A camera post on a robot's forearm folds by hand through 110°, from 67° to 177° above the forward direction, and needs a hinge fixed to the forearm. Taking the hinge axis as the datum, the forearm's flat top lies 38 mm below it with four M5 threads at 26 mm behind and 30 mm ahead, 12 mm to either side of the post's plane. The post's end is a half-lapped knuckle, rounded to 18 mm, on the right of that plane, with a slot for a 6 mm stop pin 12 mm from the axis; an M8 clamping stud goes through the hinge and a rubber friction washer, 34 mm across and 1 mm thick when squeezed, into a thread in the knuckle. The clamp slips at 26 N m, and the head weighs on it with about 9 N m, on a vehicle that shakes; twelve are needed a year.

Between its stops the joint can pass no more than the 26 N m at which it slips, so that is the working load. A lug 34 mm wide and 16 mm thick sees 26,000 / 3,080 mm³ = 8 MPa at its root. Strength is no issue, and 6061-T6 milled from a block on both sides does well.

The lug lies wholly on the left of the post's plane, with its clamping face in that plane. The knuckle laps on the other half, so the post stands over the middle of its four screws.

The base is 70 x 40 x 12 mm. Its top is 26 mm below the axis, which lets the 18 mm knuckle swing past with about 8 mm to spare. A 3.2 mm radius joins lug and base. The stop pin presses into a 5.97 mm hole at 122°, midway between the two ends of the fold, so one pin stops the post both ways.

CAD program (CadQuery, mm):

```python
"""Post foot. x runs forward, y up and z to the right.
The hinge axis stands at x = 11, y = 102, and the post's plane is z = -19."""

from math import cos, radians, sin
import cadquery as cq


def polar(radius, angle, centre=(0, 0)):
    return centre[0] + radius * cos(radians(angle)), centre[1] + radius * sin(radians(angle))


def grid(xs, ys):
    return [(x, y) for x in xs for y in ys]


CLEARANCE = {3: 3.4, 4: 4.5, 5: 5.5, 6: 6.6, 8: 9}
SLEEVE_HALF = 64
BEAM_Z = -19
POST_FOOT = (11, 102)
POST_ANGLE = 92.3
POST_FOOT_SCREWS = grid((-15, 41), (BEAM_Z - 12, BEAM_Z + 12))
FOLD_SPAN, FOLD_BACK, FOLD_STOP_R, FOLD_PIN, LUG_T = 110, 85, 12, 6, 16


def lug(foot):
    """A round-ended lug about the hinge axis, blended into the face at y = foot."""
    x, y = POST_FOOT
    half, blend = 17, 3.2
    foot -= y
    return (
        cq.Workplane("XY", origin=(x, y, BEAM_Z - LUG_T))
        .moveTo(-half, 0)
        .threePointArc((0, half), (half, 0))
        .lineTo(half, foot + blend)
        .threePointArc(polar(blend, 225, (half + blend, foot + blend)), (half + blend, foot))
        .lineTo(half + blend, foot - 1)
        .lineTo(-half - blend, foot - 1)
        .lineTo(-half - blend, foot)
        .threePointArc(polar(blend, 315, (-half - blend, foot + blend)), (-half, foot + blend))
        .close()
        .extrude(LUG_T)
    )


def make_post_foot():
    x, y = POST_FOOT
    plate = (
        cq.Workplane("XY", origin=(x + 2, SLEEVE_HALF + 6, BEAM_Z))
        .box(70, 12, 40)
        .edges("|Z")
        .fillet(1)
    )
    return (
        plate.union(lug(SLEEVE_HALF + 12))
        # hinge bolt and fold stop pin
        .copyWorkplane(cq.Workplane("XY", origin=(x, y, BEAM_Z)))
        .hole(8.2, LUG_T)
        .pushPoints([polar(FOLD_STOP_R, POST_ANGLE + FOLD_BACK - FOLD_SPAN / 2)])
        .hole(FOLD_PIN - 0.03, LUG_T)
        # screws down through the plate
        .copyWorkplane(cq.Workplane("XZ", origin=(0, SLEEVE_HALF + 12, 0)))
        .pushPoints(POST_FOOT_SCREWS)
        .circle(CLEARANCE[5] / 2)
        .cutBlind(12)
    )


result = make_post_foot()
```
